We need the fixed lower half of a walker's telescopic handle, 24 a year, one design for left and right. Datum: centre of its top end, z up along its axis, x rearward.

- Below, it stands on an aluminium arch tube, 32 mm wide and 35 mm high with 12 mm corners, bent to a 525 mm centreline radius about the point x 21.5, z −815.7.
- A guide sleeve, 30.9 mm across and 59.3 mm long, drops into the top; its lip rests on the end.
- Below the sleeve, a 28.6 mm plug on the sliding post runs down to z −273.3 with 0.2 mm clearance a side. It is put in from above.
- A quick-release collar of 35 mm bore grips the top 8 mm and must squeeze the sleeve.
- An M5 screw enters at z −5, at 0° from x on the left and 150° on the right.

The hand's 600 N bends the foot with up to 130 N m.

The collar fixes 35 mm outside and the plug fixes a 29 mm bore, so a 35 × 3 mm tube serves without machining over most of its length. Its section modulus is 2,225 mm³, and 130 N m gives 58 MPa at the foot. I choose 6061 because it welds to the arch; as welded it stands about 110 MPa.

The tube is sawn, and its top is bored to 31 mm, 60 mm deep, for the sleeve. That leaves a 2 mm wall, so a thinner tube would be weak here. The seat's floor slopes at 45° and leads the plug into the smaller bore.

A slit 2 mm wide and 32 mm deep lets the collar close the top. The foot is coped to the arch and reaches 9 mm down over its rounded shoulders, which gives a longer weld than a flat cut. Both 5.2 mm screw holes are drilled in every post, so left and right stay one part. There is also a 3.5 mm vent hole near the foot.

The model, in FreeCAD:

```python
"""Outer post."""

import FreeCAD as App
import Part
from FreeCAD import Vector
import math

TYRE_D = 310
WHEEL_Z = TYRE_D / 2
REAR_X = 20
ARCH_R, ARCH_Z, ARCH_H, ARCH_W, ARCH_CORNER = 525, -150, 35, 32, 12
POST_WALL = 3
ARCH_X = REAR_X - math.sqrt(ARCH_R**2 - (WHEEL_Z - ARCH_Z) ** 2)
POST_X, POST_Z, POST_LEAN, POST_D, POST_EAR = -301, 659, 9, 35, 9
SLIT_W, SLIT_L, POST_VENT_D, POST_VENT_Z, POST_VENT_ANGLE = 2, 32, 3.5, -232, 215
FOOT_OFF = (POST_X - ARCH_X) * math.cos(math.radians(POST_LEAN)) - (POST_Z - ARCH_Z) * math.sin(math.radians(POST_LEAN))
FOOT_TILT = math.degrees(math.asin(FOOT_OFF / (ARCH_R + ARCH_H / 2)))
POST_L = math.sqrt(math.hypot(POST_X - ARCH_X, POST_Z - ARCH_Z) ** 2 - FOOT_OFF**2) - math.sqrt((ARCH_R + ARCH_H / 2) ** 2 - FOOT_OFF**2)
LINER_SEAT_D, LINER_SEAT_L = 31, 60  # bored in the top of the outer post; its floor slopes at 45 degrees and leads the plug in
CLAMP_TURN = (180, 330)
KEY_Z = -5
KEY_W = 5.2
KEY_ANGLES = [(a + 180) % 360 for a in CLAMP_TURN]
Y = Vector(0, 1, 0)
Z = Vector(0, 0, 1)


def polar(r, angle):
    return Vector(r * math.cos(math.radians(angle)), r * math.sin(math.radians(angle)), 0)


def rod(at, along, d, length):
    return Part.makeCylinder(d / 2, length, at, along)


def arch_section():
    """The arch's rounded section, square to X at the top of its arc."""
    y, z = ARCH_W / 2 - ARCH_CORNER, ARCH_H / 2 - ARCH_CORNER
    arcs = []
    for cy, cz, start in ((y, z, 0), (-y, z, 90), (-y, -z, 180), (y, -z, 270)):
        points = []
        for angle in (start, start + 45, start + 90):
            p = polar(ARCH_CORNER, angle)
            points.append(Vector(0, cy + p.x, ARCH_R + cz + p.y))
        arcs.append(Part.Arc(*points))
    edges = []
    for i, arc in enumerate(arcs):
        edges.append(Part.LineSegment(arcs[i - 1].EndPoint, arc.StartPoint).toShape())
        edges.append(arc.toShape())
    return Part.Face(Part.Wire(edges))


def on_arch(angle, r=ARCH_R):
    """A point of the arch, from the centre of its arc."""
    return Vector(r * math.sin(math.radians(angle)), 0, r * math.cos(math.radians(angle)))


POST_ARC = Vector(0, 0, -POST_L) - on_arch(FOOT_TILT, ARCH_R + ARCH_H / 2)  # the centre of the arch's arc, from the top of the post

seat = LINER_SEAT_D / 2
post = rod(Vector(0, 0, 0), -Z, POST_D, POST_L + POST_EAR)
post = post.cut(rod(Vector(0, 0, 0), -Z, POST_D - 2 * POST_WALL, POST_L + POST_EAR))
post = post.cut(rod(Vector(0, 0, 0), -Z, LINER_SEAT_D, LINER_SEAT_L))
post = post.cut(Part.makeCone(seat, 0, seat, Vector(0, 0, -LINER_SEAT_L), -Z))

arch = arch_section().revolve(Vector(0, 0, 0), Y, 10)
arch = arch.rotated(Vector(0, 0, 0), Y, FOOT_TILT - 5)
post = post.cut(arch.translated(POST_ARC))

r = SLIT_W / 2
a, b = Vector(-r, 0, 0), Vector(-r, 0, r - SLIT_L)
c, d = Vector(r, 0, r - SLIT_L), Vector(r, 0, 0)
slit = Part.Wire([
    Part.LineSegment(a, b).toShape(),
    Part.Arc(b, Vector(0, 0, -SLIT_L), c).toShape(),
    Part.LineSegment(c, d).toShape(),
    Part.LineSegment(d, a).toShape(),
])
post = post.cut(Part.Face(slit).extrude(Vector(0, -POST_D, 0)))

post = post.cut(rod(Vector(0, 0, POST_VENT_Z), polar(1, POST_VENT_ANGLE), POST_VENT_D, POST_D))
for angle in KEY_ANGLES:  # one for the left side and one for the right
    post = post.cut(rod(Vector(0, 0, KEY_Z), polar(1, angle), KEY_W, POST_D))

result = post
Part.show(result)
```
